We need the insulating floor of a plug's shroud, which guides five pins and holds them back when the plug is pulled out.

Measure x from the shroud's mouth. The floor is at x = 37. You sit in a 45.4 mm bore against a ledge at x = 39.5, open to 42.6 mm. Pins stand on a 26.5 mm circle, 72° apart: four of 5 mm with 8 mm collars, and at the bottom one of 7 mm with a 9 mm collar. All collars start at x = 41.5. A 2.9 × 13 mm tapping screw comes from behind on the axis, its head at x = 52.4 on a 2 mm web.

At each pole a terminal lever, 5.8 mm wide, turns on 2 mm trunnions, 8.8 mm long, at x = 63 and 19.7 mm from the axis. Their grooves are open towards you and must be closed. Folded levers must stay folded; their noses have side notches 0.5 mm deep. Under each pin, plug the 6.8 mm wide pocket behind you and stop the stripped core at x = 60. Each pin pulls with up to 30 N. Yearly need: 200,000.

The plate insulates live pins and also has to spring, so I take flame-retardant polyamide with 30 percent glass, moulded between two plates. Everything draws along the axis.

The disc is 2.5 mm thick. Bosses as wide as the collars pass through the ledge and meet them at x = 41.5, and the pin holes have 0.2 mm of play. A 6 mm boss on the axis reaches to the screw's web, so the thread has about 11 mm to form in.

A finger at each pole ends 0.1 mm in front of the trunnions and shuts their grooves. It is split into two prongs, 15 mm long and 1.3 mm thick at the root, with small ribs that click into the lever's notches. Each prong springs 0.35 mm where the lever's nose ends, at x = 58.8 and 11.9 mm from the root. The rib runs the prong's whole length and makes the root 1.9 mm deep, with the rib's crest 1.1 mm from the neutral axis. That gives a strain of 3 × 1.1 × 0.35 / 11.9², or 0.8 percent, still under the 1 percent or so that this polyamide takes repeatedly.

Under each pin a plug fills the pocket and carries on as a narrower bar to x = 60, where the core stops.

The part in FreeCAD (millimetres):

```python
"""Pin plate. The shroud's floor: it guides the pins and traps their collars"""

import FreeCAD as App
import Part
from FreeCAD import Vector
from math import cos, radians, sin, tan

DRAFT, PLAY = 0.6, 0.2
REAR = Vector(1, 0, 0)
FLOOR_X = 37
PIN_CIRCLE_R, POLES = 26.5 / 2, [180 + 72 * k for k in range(5)]
PHASE, EARTH = (5, 8, 1), (7, 9, 0)  # pin diameter (h11 as plated), collar diameter, x of the tip
LEDGE_X = 39.5
CARRIER_X = 41.5
SEAT_R = 22.5
BOW_X = 47.5
POCKET_W = 6.8
POCKET_FLOOR = [(2.2, 4), (POCKET_W / 2, 5.8)]
WIRE_STOP_X = 60
LEVER_X = 63
LEVER_R = 19.7
TRUNNION_D = 2
TRUNNION_L = 8.8
PRONG_L, PRONG_Y, DETENT = 15, 3.1, 0.35
FINGER_X = LEVER_X - TRUNNION_D / 2 - 0.1
SCREW_L = 13
SCREW_X = 52.4
WEB_T = 2
BOSS_R = 3


def rod(x0, x1, d, y=0, z=0, taper=0):
    base = Vector(x0, y, z)
    if not taper:
        return Part.makeCylinder(d / 2, x1 - x0, base, REAR)
    return Part.makeCone(d / 2, d / 2 - (x1 - x0) * tan(radians(taper)), x1 - x0, base, REAR)


def outline(x, corners):
    """A wire across the axis from the (y, z) corners of one side, which are mirrored."""
    corners = corners + [(-y, z) for y, z in reversed(corners)]
    return Part.makePolygon([Vector(x, y, z) for y, z in corners + corners[:1]])


def drafted(wire, length):
    """Extrudes an outline along x, forwards if the length is negative, and narrows it by the draft."""
    end = wire.makeOffset2D(-abs(length) * tan(radians(DRAFT)), 2)
    end.translate(REAR * length)
    return Part.makeLoft([wire, end], True, True)


def pin_places():
    """y, z and sizes of each pin, earth first."""
    return [(-PIN_CIRCLE_R * sin(radians(angle)), PIN_CIRCLE_R * cos(radians(angle)), PHASE if k else EARTH) for k, angle in enumerate(POLES)]


# finger: closes the grooves in front of a lever's trunnions
w, half = TRUNNION_L / 2 - 0.1, TRUNNION_D / 2 - PLAY
finger = drafted(outline(LEDGE_X, [(w, LEVER_R - half), (w, LEVER_R + half)]), FINGER_X - LEDGE_X)
fork = [(PRONG_Y, -2), (PRONG_Y, -0.65), (PRONG_Y - PLAY - DETENT, 0), (PRONG_Y, 0.65), (PRONG_Y, 2)]  # two sprung prongs, each with a rib
finger = finger.cut(drafted(outline(FINGER_X, [(y, LEVER_R + z) for y, z in fork]), -PRONG_L))
gap = 2 * PRONG_Y + 0.1
finger = finger.cut(Part.makeBox(1, gap, 4, Vector(FINGER_X - 0.5, -gap / 2, LEVER_R - 2)))

# stop: plugs a pocket under the pin's collar, and stops the wire's end
w, top = POCKET_W / 2 - 0.1, PIN_CIRCLE_R - EARTH[1] / 2 - 0.1
plug = drafted(outline(LEDGE_X, [*[(y - 0.1, z + 0.15) for y, z in POCKET_FLOOR], (w, top)]), BOW_X - LEDGE_X)
wire_stop = drafted(outline(BOW_X, [(w - 0.2, top - 2.6), (w - 0.2, top - 0.2)]), WIRE_STOP_X - BOW_X)
rib = Part.makeBox(CARRIER_X - PLAY - LEDGE_X, 4, PIN_CIRCLE_R, Vector(LEDGE_X, -2, 0))
stop = plug.multiFuse([wire_stop, rib]).removeSplitter()

# part
plate = rod(FLOOR_X, LEDGE_X, 2 * SEAT_R)
added, holes = [], []
for angle in POLES:
    added += [shape.rotated(Vector(0, 0, 0), REAR, angle) for shape in (finger, stop)]
for y, z, (d, collar_d, _) in pin_places():
    added.append(rod(LEDGE_X, CARRIER_X, collar_d, y, z))
    holes.append(rod(FLOOR_X, CARRIER_X, d + PLAY, y, z))
added.append(rod(LEDGE_X, SCREW_X - WEB_T, 2 * BOSS_R, taper=DRAFT))
holes.append(rod(SCREW_X - SCREW_L - 0.6, SCREW_X, 2.25, taper=-DRAFT))
plate = plate.multiFuse(added).removeSplitter()
for hole in holes:
    plate = plate.cut(hole)

result = plate.removeSplitter()
Part.show(result)
```
